This housing is the cylinder and frame of a small, light air gripper. From its rear face, a 16 mm piston sweeps stations 7.6 to 23 at up to 0.7 MPa, driving an 8 mm rod forward through an 8 x 11 mm lip seal; a cover held by a 17 mm circlip closes the rear. Two 2.9 mm levers turn on 3 x 16 mm pins, 8 mm either side of the axis at station 35, and move knuckles 6 mm thick ahead of station 40. A rail 50 x 19.94 mm sits at station 46, held by four M2.5 screws from behind, 41 x 15.2 mm apart, and placed lengthwise by a 3 mm dowel 7.2 mm below the axis. Users need M5 air ports, 5 mm switch grooves 12.5 mm off axis, 3 mm dowels on the pivot axes, a 17 mm rear register, and M4 threads: 24 mm apart at station 25 below, 15 mm apart at station 20 on the right, and 26 x 14 mm diagonally behind. 1,500 a year.

The body must be light and hold air, guides and threads in one piece, so it is 6063-T6, milled and anodised. At 1,500 slices of 25 mm a year, about 40 m of bar, a T-shaped extrusion pays: its narrow part needs no 8 mm cuts beside the flange.

The bore's wall is 2 mm thick at the switch grooves; hoop stress is only about 0.7 x 8/2 = 2.8 MPa. Air enters through 0.8 mm drillings, which throttle the piston. They are drilled before the bore is cut, so no burr stands in it.

A 3.2 mm slit guides the levers with 0.3 mm to spare. A 6.8 mm pocket ahead of it gives each knuckle 0.4 mm a side. The pivot holes are reamed 20 mm deep from the upper face and narrow there, so each pin goes in to a stop; a set screw from the front locks it. The rail lies 2 mm deep in a 20 mm slot, which takes side loads off its screws.

CAD program (CadQuery, mm):

```python
"""Body."""

from math import radians, tan
import cadquery as cq

TAP_DRILL = {1.6: 1.25, 2.5: 2.05, 3: 2.5, 4: 3.3, 5: 4.2}  # ISO metric coarse
EDGE, FINE_EDGE = 0.3, 0.2  # broken edges and lead-ins
REAM_STOCK, REAM_RUN_OUT = 0.2, 0.5  # a blind reamed hole is drilled so much smaller and deeper
BODY_W, BODY_T = 34, 25
FLANGE_W, FLANGE_AT, FRONT_AT = 50, 39, 48
FLANGE_ROOT_R = 0.5
FLANGE_BEVEL_W, FLANGE_BEVEL_H = 1, 2.4
SIDE_BEVEL_W, SIDE_BEVEL_ANGLE = 1, 30
SIDE_BEVEL_R, SIDE_BEVEL_END_AT = 1.2, 37.7  # the bevel runs out in a cone short of the flange
BOOT_AT, BOOT_R, BOOT_DEPTH = 41, 1.25, 0.5  # round groove, the seat of the optional dust boot
BORE_D, BORE_END_AT = 16, 23
LEAD_AT, LEAD_D, LEAD_ANGLE = 3.2, 16.8, 20  # lead-in, wider than the fitted seals (16.5); it also seats the cover
REGISTER_D, REGISTER_DEPTH = 17, 1.5  # register for a shank adapter
RING_GROOVE_D = 17.8
RING_GROOVE_W = 1.1
ROD_HOLE_D = 8
SEAL_MOUTH_D, SEAL_GROOVE_D, SEAL_GROOVE_AT, SEAL_GROOVE_W = 10, 11, 24, 2.6  # half-open seat of an 8 x 11 lip seal
SEAL_LEAD_D, SEAL_LEAD_ANGLE = 10.6, 30
PORT_M, OPEN_PORT_AT, CLOSE_PORT_AT = 5, 7.5, 19
TOP_PORT_X, SIDE_PORT_Y = 7.5, 6
SPOT_D, SPOT_DEPTH, TOP_PORT_MOUTH, SIDE_PORT_MOUTH = 8.6, 0.1, 5.7, 5.2
PORT_THREAD, PORT_DEPTH = 4.7, 5.9  # 3.5 of full thread, for ISO 16030 stud ends to 4 long on their gasket
AIRWAY_D, TOP_AIRWAY_L, SIDE_AIRWAY_L = 0.8, 2.2, 5.2  # from the port's floor
AIRWAY_SHIFT, AIRWAY_STAGGER = 1.4, 0.8  # toward the bore's axis; the forward pair also apart along it
MOUNT_M, MOUNT_MOUTH = 4, 4.3
THROUGH_D, THROUGH_X, THROUGH_AT = 3.4, 12, 25
THROUGH_THREAD = 7.1  # 6 of full thread, in the lower face
REAR_MOUNT_X, REAR_MOUNT_Y, REAR_THREAD, REAR_DEPTH = 13, 7, 8.1, 9.2  # 7 of full thread
SIDE_MOUNT_Y, SIDE_MOUNT_AT, SIDE_THREAD, SIDE_DEPTH = 7.5, 20, 7.1, 8.2  # 6 of full thread, in the right side
SWITCH_D, SWITCH_X, SWITCH_DEPTH = 5, 12.5, 27.5
MOUTH_W, MOUTH_DEPTH, MOUTH_R, MOUTH_END_AT = 5, 2, 0.5, 29
THROAT_W, THROAT_DEPTH = 3.2, 3.5
PIVOT_D, PIVOT_X, PIVOT_AT, PIVOT_MOUTH = 3, 8, 35, 3.4
PIVOT_DEPTH, LOCATING_DEPTH = 20, 3  # the pin's stop, and the user's dowel holes in the lower face
PIN_D = 3
POCKET_L, POCKET_W, POCKET_AT = 31.5, 6.8, 39.5  # room for the knuckles
SLIT_L, SLIT_W, SLIT_AT = 28.5, 3.2, 30.2  # guides the levers
LOCK_M = 3
LOCK_Y = 6.5
LOCK_RELIEF_D, LOCK_RELIEF_DEPTH, LOCK_THREAD, LOCK_DEPTH = 3.2, 4, 11, 13.5
RAIL_SEAT_W = 20
RAIL_AT = 46
BOLT_X = 20.5
BOLT_Y = 7.6
BOLT_HOLE_D = 2.9
BOLT_SINK_D = 5.3
BOLT_SINK_DEPTH = 2.8
DOWEL_Y, DOWEL_SEAT_D, DOWEL_SEAT_DEPTH = -7.2, 2.98, 3.3  # one dowel centres the rail along its seat
TOP_PORTS = [(TOP_PORT_X, OPEN_PORT_AT), (-TOP_PORT_X, CLOSE_PORT_AT)]  # x, station
SIDE_PORTS = [(-SIDE_PORT_Y, OPEN_PORT_AT), (SIDE_PORT_Y, CLOSE_PORT_AT)]  # y, station
TOP_AIRWAYS = [(TOP_PORT_X - AIRWAY_SHIFT, OPEN_PORT_AT), (AIRWAY_SHIFT - TOP_PORT_X, CLOSE_PORT_AT + AIRWAY_STAGGER)]
SIDE_AIRWAYS = [(AIRWAY_SHIFT - SIDE_PORT_Y, OPEN_PORT_AT), (SIDE_PORT_Y - AIRWAY_SHIFT, CLOSE_PORT_AT - AIRWAY_STAGGER)]
REAR_MOUNTS = [(-REAR_MOUNT_X, REAR_MOUNT_Y), (REAR_MOUNT_X, -REAR_MOUNT_Y)]
BOLTS = [(i * BOLT_X, j * BOLT_Y) for i, j in ((1, 1), (-1, 1), (-1, -1), (1, -1))]
SIDES = (1, -1)
RIGHT, LEFT, UP, DOWN, FORWARD, BACK = (1, 0, 0), (-1, 0, 0), (0, 1, 0), (0, -1, 0), (0, 0, 1), (0, 0, -1)


def turned(*profile):
    """A solid of revolution about Z through (radius, z) points."""
    return cq.Workplane("XZ").polyline(profile).close().revolve(360, (0, 0, 0), (0, 1, 0))


def hole(d, depth, mouth=0, thread=None, point=118):
    """A drilled hole down from z = 0, with a 90 degree mouth and a thread (size, length) if given."""
    top = thread[0] if thread else d
    profile = [(0, 0), (mouth / 2, 0), (top / 2, (top - mouth) / 2)] if mouth else [(0, 0), (top / 2, 0)]
    if thread:
        profile += [(top / 2, -thread[1]), (d / 2, -thread[1])]
    return turned(*profile, (d / 2, -depth), (0, -depth - d / 2 / tan(radians(point / 2))))


def tapped(size, length, depth, mouth=0, point=118):
    return hole(TAP_DRILL[size], depth, mouth, (size, length), point)


def reamed(d, length, mouth=0):
    """A blind hole that is finished to d over its length."""
    return hole(round(d - REAM_STOCK, 1), length + REAM_RUN_OUT, mouth, (d, length))


def mouth(d):
    """A 90 degree countersink down from z = 0."""
    return turned((0, 0), (d / 2, 0), (0, -d / 2))


def on(normal, points, tool):
    """The tool at places on a face that looks along normal."""
    places = [cq.Location(cq.Plane(origin=p, normal=normal)) for p in points]
    return cq.Workplane().newObject([tool.val().moved(place) for place in places])


def body_outline(rear=0, front=FRONT_AT):
    """The extrusion's section, as (x, station)."""
    half = [(BODY_W / 2, rear), (BODY_W / 2, FLANGE_AT), (FLANGE_W / 2, FLANGE_AT), (FLANGE_W / 2, front)]
    return half + [(-x, z) for x, z in reversed(half)]


def flange_outline():
    x, y = FLANGE_W / 2, BODY_T / 2
    half = [(x - FLANGE_BEVEL_W, -y), (x, FLANGE_BEVEL_H - y), (x, y - FLANGE_BEVEL_H), (x - FLANGE_BEVEL_W, y)]
    return half + [(-u, v) for u, v in reversed(half)]


def side_bevel():
    """The bevel along an upper edge of the body's narrow part, about the axis of its run-out."""
    height = SIDE_BEVEL_R / tan(radians(SIDE_BEVEL_ANGLE))
    run_out = turned((0, 0), (SIDE_BEVEL_R, 0), (0, -height))
    return (
        cq.Workplane("XY")
        .polyline([(-SIDE_BEVEL_R, 0), (0, -height), (SIDE_BEVEL_R, 0)])
        .close()
        .extrude(SIDE_BEVEL_END_AT)
        .union(on(UP, [(0, 0, SIDE_BEVEL_END_AT)], run_out))
    )


def switch_groove():
    """Mouth and throat of the right switch groove."""
    face = cq.Workplane("YZ", origin=(BODY_W / 2, 0, 0))
    throat = face.slot2D(2 * MOUTH_END_AT - MOUTH_W + THROAT_W, THROAT_W, 90).extrude(-THROAT_DEPTH)
    edge = face.slot2D(2 * (MOUTH_END_AT + FINE_EDGE), MOUTH_W + 2 * FINE_EDGE, 90)
    edge = edge.extrude(-FINE_EDGE, taper=45)
    return (
        cq.Workplane("YZ", origin=(BODY_W / 2, 0, 0))
        .slot2D(2 * MOUTH_END_AT, MOUTH_W, 90)
        .extrude(-MOUTH_DEPTH)
        .faces("<X")
        .edges()
        .fillet(MOUTH_R)
        .union(throat)
        .union(edge)
    ) if False else _groove()


def _groove():
    """Mouth, throat and broken edge, each drawn on the body's right side."""
    def slot(length, width):
        return cq.Workplane("YZ", origin=(BODY_W / 2, 0, 0)).slot2D(length, width, 90)

    groove = slot(2 * MOUTH_END_AT, MOUTH_W).extrude(-MOUTH_DEPTH).faces("<X").edges().fillet(MOUTH_R)
    groove = groove.union(slot(2 * MOUTH_END_AT - MOUTH_W + THROAT_W, THROAT_W).extrude(-THROAT_DEPTH))
    return groove.union(
        slot(2 * (MOUTH_END_AT + FINE_EDGE), MOUTH_W + 2 * FINE_EDGE).extrude(-FINE_EDGE, taper=45)
    )


def lead_in(wide, narrow, at, angle):
    """Both ends of a cone that narrows forward, as (diameter, station)."""
    return [(wide, at), (narrow, at + (wide - narrow) / 2 / tan(radians(angle)))]


top, side = BODY_T / 2, BODY_W / 2
body = (
    cq.Workplane("XZ", origin=(0, top, 0))
    .polyline(body_outline())
    .close()
    .extrude(BODY_T)
    .edges(cq.selectors.BoxSelector((-side - 1, -1, FLANGE_AT - 1), (side + 1, 1, FLANGE_AT + 1)))
    .fillet(FLANGE_ROOT_R)
)

# flange: bevelled corners, boot groove and the rail's seat
body = body.cut(
    cq.Workplane("XY", origin=(0, 0, FLANGE_AT))
    .rect(FLANGE_W + 2, BODY_T + 2)
    .polyline(flange_outline())
    .close()
    .extrude(FRONT_AT - FLANGE_AT)
)
body = body.faces(">Z").edges().chamfer(EDGE)
corners = [cq.Vector(x, y, BOOT_AT) for x, y in flange_outline()]
for a, b in zip(corners, corners[1:] + corners[:1]):
    along = (b - a).normalized()
    middle = (a + b) * 0.5 + along.cross(cq.Vector(FORWARD)) * (BOOT_R - BOOT_DEPTH)
    body = body.cut(on(along, [middle], cq.Workplane().cylinder((b - a).Length + 2 * BOOT_R, BOOT_R)))
body = body.cut(
    cq.Workplane("XY", origin=(0, 0, RAIL_AT)).rect(FLANGE_W, RAIL_SEAT_W).extrude(FRONT_AT - RAIL_AT)
)

# bevels and switch grooves along the narrow part
bevel_x = side - SIDE_BEVEL_W + SIDE_BEVEL_R
for i in SIDES:
    for j in SIDES:
        bevel = side_bevel().rotate((0, 0, 0), (0, 0, 1), 90 - 90 * j)
        body = body.cut(bevel.translate((i * bevel_x, j * top, 0)))
body = body.faces("<Z").edges().chamfer(FINE_EDGE)
for angle in (0, 180):
    body = body.cut(switch_groove().rotate((0, 0, 0), (0, 0, 1), angle))
body = body.cut(on(BACK, [(i * SWITCH_X, 0, 0) for i in SIDES], hole(SWITCH_D, SWITCH_DEPTH, point=140)))

# cylinder: register, ring groove, bore, seal seat and rod guide
steps = [(REGISTER_D + 2 * EDGE, 0), (REGISTER_D, EDGE), (REGISTER_D, REGISTER_DEPTH),
         (RING_GROOVE_D, REGISTER_DEPTH), (RING_GROOVE_D, REGISTER_DEPTH + RING_GROOVE_W),
         (REGISTER_D, REGISTER_DEPTH + RING_GROOVE_W), (REGISTER_D, LEAD_AT),
         *lead_in(LEAD_D, BORE_D, LEAD_AT, LEAD_ANGLE), (BORE_D, BORE_END_AT),
         *lead_in(SEAL_LEAD_D, SEAL_MOUTH_D, BORE_END_AT, SEAL_LEAD_ANGLE), (SEAL_MOUTH_D, SEAL_GROOVE_AT),
         (SEAL_GROOVE_D, SEAL_GROOVE_AT), (SEAL_GROOVE_D, SEAL_GROOVE_AT + SEAL_GROOVE_W),
         (ROD_HOLE_D, SEAL_GROOVE_AT + SEAL_GROOVE_W), (ROD_HOLE_D, RAIL_AT)]
body = body.cut(turned((0, 0), *[(d / 2, z) for d, z in steps], (0, RAIL_AT)))

# room for knuckles and levers
for length, width, floor in ((POCKET_L, POCKET_W, POCKET_AT), (SLIT_L, SLIT_W, SLIT_AT)):
    body = body.cut(cq.Workplane("XY", origin=(0, 0, floor)).slot2D(length, width).extrude(RAIL_AT - floor))
body = body.cut(
    cq.Workplane("XY", origin=(0, 0, POCKET_AT))
    .slot2D(SLIT_L + 2 * EDGE, SLIT_W + 2 * EDGE)
    .extrude(-EDGE, taper=45)
)

# air ports and their drillings into the bore
top_port = tapped(PORT_M, PORT_THREAD, PORT_DEPTH, TOP_PORT_MOUTH, 180)
side_port = tapped(PORT_M, PORT_THREAD, PORT_DEPTH, SIDE_PORT_MOUTH, 180)
body = (
    body.cut(on(UP, [(x, top, z) for x, z in TOP_PORTS], hole(SPOT_D, SPOT_DEPTH, point=180)))
    .cut(on(UP, [(x, top - SPOT_DEPTH, z) for x, z in TOP_PORTS], top_port))
    .cut(on(UP, [(x, top - SPOT_DEPTH - PORT_DEPTH, z) for x, z in TOP_AIRWAYS], hole(AIRWAY_D, TOP_AIRWAY_L)))
    .cut(on(LEFT, [(-side, y, z) for y, z in SIDE_PORTS], side_port))
    .cut(on(LEFT, [(PORT_DEPTH - side, y, z) for y, z in SIDE_AIRWAYS], hole(AIRWAY_D, SIDE_AIRWAY_L)))
)

# mounting holes in the broad faces, the rear and the right side
through = hole(THROUGH_D, BODY_T, MOUNT_MOUTH, (MOUNT_M, THROUGH_THREAD))
rear_mount = tapped(MOUNT_M, REAR_THREAD, REAR_DEPTH, MOUNT_MOUTH)
side_mount = tapped(MOUNT_M, SIDE_THREAD, SIDE_DEPTH, MOUNT_MOUTH)
body = (
    body.cut(on(DOWN, [(i * THROUGH_X, -top, THROUGH_AT) for i in SIDES], through))
    .cut(on(UP, [(i * THROUGH_X, top, THROUGH_AT) for i in SIDES], mouth(MOUNT_MOUTH)))
    .cut(on(BACK, [(x, y, 0) for x, y in REAR_MOUNTS], rear_mount))
    .cut(on(RIGHT, [(side, j * SIDE_MOUNT_Y, SIDE_MOUNT_AT) for j in SIDES], side_mount))
)

# pivot holes with their set screws, the user's dowel holes, and the rail's dowel and screws
locks = [(i * PIVOT_X, LOCK_Y, RAIL_AT) for i in SIDES]
dowel_seat = reamed(DOWEL_SEAT_D, DOWEL_SEAT_DEPTH, PIN_D + 2 * EDGE)
body = (
    body.cut(on(UP, [(i * PIVOT_X, top, PIVOT_AT) for i in SIDES], reamed(PIVOT_D, PIVOT_DEPTH, PIVOT_MOUTH)))
    .cut(on(DOWN, [(i * PIVOT_X, -top, PIVOT_AT) for i in SIDES], reamed(PIVOT_D, LOCATING_DEPTH, PIVOT_MOUTH)))
    .cut(on(FORWARD, locks, tapped(LOCK_M, LOCK_THREAD, LOCK_DEPTH)))
    .cut(on(FORWARD, locks, hole(LOCK_RELIEF_D, LOCK_RELIEF_DEPTH)))
    .cut(on(FORWARD, [(0, DOWEL_Y, RAIL_AT)], dowel_seat))
    .copyWorkplane(cq.Workplane("YX", origin=(0, 0, FLANGE_AT)))
    .pushPoints([(y, x) for x, y in BOLTS])
    .cboreHole(BOLT_HOLE_D, BOLT_SINK_D, BOLT_SINK_DEPTH, RAIL_AT - FLANGE_AT)
)

result = body
```
